The supply cable of a pool robot passes through the front wall of its suction room, in a slot that is open at the top. This part fills the slot, so that the pump draws no dirty water through it. Datum: the wall's top edge, on the cable's centre line.

- Cable: 7 mm diameter, level, 51 mm below the edge.
- Slot: 12.2 mm wide at the top, 11 mm at its floor, 56.5 mm deep.
- Wall: 2.2 mm thick at the top, growing to 4.2 mm at 58 mm down.
- Above: the robot's upper body closes down on the wall's edge.
- The part can be threaded on the cable before its plug is fitted.
- Slight suction from one side; chlorinated or salt water.
- 30,000 a year, one per robot.

The part must seal lightly against a moulded wall and a round cable, so it is soft TPE. It is injection moulded, and each half of the mould forms one side groove. The cable's hole lies across the mould's opening, so a sliding core pin forms it.

It is a block 15 mm wide, 8.4 mm thick and 58.5 mm high, and slides down the slot like a sash. Its lips overlap the wall by 1.4 mm beside the slot at the top and by 2 mm at its floor. The grooves widen downward with the wall, with 0.1 mm of play on each face, so the block goes in easily and fits along its whole height.

The cable's hole is 7 mm, the same as the jacket. It is closed all round because the grommet is threaded on first; a slit would be one more leak. The top ends level with the wall, where the upper body holds it down.

CAD program (CadQuery, mm):

```python
"""Cable grommet. Slides down the slot round the cable; the upper body's wall holds it down.

Drawn in its place in the robot, z up and y through the wall: the middle of the wall's top edge, over the cable, lies at (-128, -125.1, 150).
"""

import math
import cadquery as cq

DRAFT = 1
FINE_DRAFT = 0.6
HULL_FRONT = -126.5
CABLE_Z = 99
CABLE_D = 7
RIM_Z = 150
CABLE_X = -128
SLOT_W = 11
GROMMET = (15, 8.4)


def lean(height, draft=DRAFT):
    return abs(height) * math.tan(math.radians(draft))


def cable_slot():
    """The slot in the suction room's front wall: the cable is laid in from above, with its plug and cap on."""
    width, length, height = SLOT_W + 1.2, 12, CABLE_Z - SLOT_W / 2 - RIM_Z - 1
    less = lean(height, FINE_DRAFT)
    return (
        cq.Workplane("XY", origin=(CABLE_X, HULL_FRONT + 1.4, RIM_Z + 1))
        .rect(width, length)
        .workplane(offset=height)
        .rect(width - 2 * less, length - 2 * less)
        .loft(ruled=True)
    )


middle, foot = HULL_FRONT + 1.4, CABLE_Z - GROMMET[0] / 2
wall = [(middle + s * (1.2 + lean(RIM_Z - z)), z) for s, z in ((-1, RIM_Z), (1, RIM_Z), (1, foot), (-1, foot))]
groove = (
    cq.Workplane("YZ", origin=(CABLE_X, 0, 0))
    .polyline(wall)
    .close()
    .extrude(10, both=True)
    .cut(cable_slot())
)
bore = cq.Workplane("XZ", origin=(CABLE_X, middle, CABLE_Z)).circle(CABLE_D / 2).extrude(6, both=True)

result = (
    cq.Workplane("XY", origin=(CABLE_X, middle, foot))
    .box(GROMMET[0], GROMMET[1], RIM_Z - foot, centered=(True, True, False))
    .cut(groove)
    .cut(bore)
)
```
